Design the lever that carries one driven wheel of a serving robot and lets it follow the floor. Datum: the pivot axis, at the arm's mid-plane; x to the rear, z up, in mm.

- Pivot: an 8 mm pin in two flanged bushes of 10 mm outside diameter, between lugs 35.2 apart.
- Axle: at x 88, z 30, 15 across with flats 12 apart above and below. It enters from below and sets the wheel's toe. A flat clamp, 44 x 31.75, holds it with four M4 screws at ±16 along and ±7 across.
- The wheel's turning face lies 21 outboard. Six screw heads, on a radius of 59.5 round the axle, turn with it and stand 1.65 proud toward the arm.
- Spring: 23 across, standing at x 132, z 31, pressing with 38 N. A fixed upright post stands in its middle, 10 mm thick where it passes the arm.
- Rubber stops, 18 across round that post, meet the arm at 8 degrees down and 4 degrees up. Their faces lie at z 4.6 and 40.9.
- Worst load: 265 N upward at the tyre, 50 outboard.
- Wet floors; 8,000 a year.

With the tyre 50 mm outboard, twist governs: 265 N x 50 mm = 13 N m. At 8,000 a year a die-cast A380 arm is cheap, and the casting gives an I section with a 4 mm web and flanges of about 4 mm. Its torsion constant is about 1,730 mm⁴, so the shear stress is near 30 MPa.

The arm is 33 mm wide, which leaves room for the bushes' flanges between the lugs. It rises from the eye, bridges the axle and ends in a flat tail, 6.8 mm thick, between spring and stops. The tail's slot is 17.5 x 11 mm, because the arm swings while the post stands still.

The parting runs along the web, so both pockets draw sideways. Only what must be exact or can't draw sideways is machined. The axle's seat is milled to 15 mm for the toe, and the eye is reamed to 10 mm. The tail's slot is milled too, and the clamp's four holes are drilled and tapped. The underside lies 0.2 mm above the axle's lower flat, so that the clamp bears on the axle and not on the arm.

CAD program (build123d, mm):

```python
"""Swing arm. The origin lies on the floor below the axle, at the arm's mid-plane; the pivot axis, the brief's datum, is at x -88, z 40."""

import math
from functools import cache
from build123d import *

CAST_DRAFT, CAST_STOCK = 2, 0.5
WHEEL_D = 140
AXLE_Z = WHEEL_D / 2
AXLE_D = 15
AXLE_FLATS = 12
PIVOT_X, PIVOT_Z = -88, 40  # low, so that a newton of braking takes only 0.45 N off the tyre
PIN_D = 8
ARM_W = 33
ARM_TOP = 95
ARM_END = 57
ARM_EYE_R = 9.5
ARM_WALL = 4
ARM_SOLE = AXLE_Z - AXLE_FLATS / 2 + 0.2  # the clamp bears on the axle, not on the arm
CLAMP, CLAMP_SCREW, CLAMP_THREAD = (44, 31.75, 9.53), (16, 7), 10
SPRING_X = 44
SPRING_Z = 71
SPRING_POST_SLOT = (17.5, 11)
SIDES = (-1, 1)


def both(points):
    """Each point in plan, left and right."""
    return [(x, s * y) for x, y in points for s in SIDES]


def corners(x, y):
    return both([(-x, y), (x, y)])


def facing(at, way, x_dir=None):
    """A plane through a point, with its normal along way."""
    return Plane(at, x_dir=x_dir or ((1, 0, 0) if abs(way[0]) < 1e-9 else (0, 1, 0)), z_dir=way)


def up(x, y, z):
    return facing((x, y, z), (0, 0, 1))


def peg(plane, d, length, draft=0.5):
    """A round boss or core pin: d across on the plane, growing by the draft along its normal."""
    return Solid.make_cone(d / 2, d / 2 + length * math.tan(math.radians(draft)), length, plane) if draft else Solid.make_cylinder(d / 2, length, plane)


@cache
def arm_casting():
    """A cranked lever of I section: it rises from the pivot's eye to a bridge over the axle, and ends in a flat tail under the spring."""
    knee, cheek, bridge, flange = CLAMP[0] / 2 + 2, AXLE_D / 2 + ARM_WALL, AXLE_Z + AXLE_FLATS / 2 + ARM_WALL, ARM_TOP - ARM_WALL
    with BuildPart() as arm:
        with BuildSketch(Plane.XZ) as profile:
            with BuildLine():
                eye = CenterArc((PIVOT_X, PIVOT_Z), ARM_EYE_R, 125, 170)
                Polyline(eye @ 1, (-knee, ARM_SOLE), (ARM_END, ARM_SOLE), (ARM_END, SPRING_Z), (knee + 5, SPRING_Z), (15, ARM_TOP), (-18, ARM_TOP), eye @ 0)
            make_face()
            with Locations((0, AXLE_Z - 1.5 * CAST_STOCK)):
                Rectangle(AXLE_D - 3 * CAST_STOCK, AXLE_FLATS, mode=Mode.SUBTRACT)
            fillet([v for v in profile.vertices() if v.X > PIVOT_X + ARM_EYE_R], 1)
        extrude(amount=ARM_W / 2, taper=1.2)
        mirror(about=Plane.XZ)
        with BuildPart(mode=Mode.SUBTRACT):  # a pocket and a core pin in each side
            with BuildSketch(Plane.XZ.offset(-ARM_W / 2)) as pocket:
                Polygon((-77, 40), (-knee, SPRING_Z), (-cheek, SPRING_Z), (-cheek, bridge), (cheek, bridge), (cheek, SPRING_Z), (knee, SPRING_Z), (12.5, flange), (-17, flange),
                        (-82.5, 50), align=None)
                fillet(pocket.vertices(), 1.5)
            extrude(amount=(ARM_W - ARM_WALL) / 2, taper=CAST_DRAFT)
            add(peg(facing((PIVOT_X, 0, PIVOT_Z), (0, 1, 0)), PIN_D, ARM_W / 2, CAST_DRAFT))
            mirror(about=Plane.XZ)
    return arm.part


with BuildPart() as arm:
    add(arm_casting())
    with Locations((0, 0, AXLE_Z)):  # the axle's seat is milled to 15 H8, which sets the wheel's toe
        Box(AXLE_D, 2 * ARM_W, AXLE_FLATS, mode=Mode.SUBTRACT)
    with BuildSketch(up(SPRING_X, 0, ARM_SOLE)):  # the spring post passes here
        SlotOverall(*SPRING_POST_SLOT)
    extrude(amount=SPRING_Z - ARM_SOLE, mode=Mode.SUBTRACT)
    add(peg(facing((PIVOT_X, -ARM_W, PIVOT_Z), (0, 1, 0)), PIN_D + 2, 2 * ARM_W, 0), mode=Mode.SUBTRACT)  # seats of the bushes
    add([peg(up(x, y, ARM_SOLE), 4, CLAMP_THREAD, 0) for x, y in corners(*CLAMP_SCREW)], mode=Mode.SUBTRACT)

result = arm.part
```
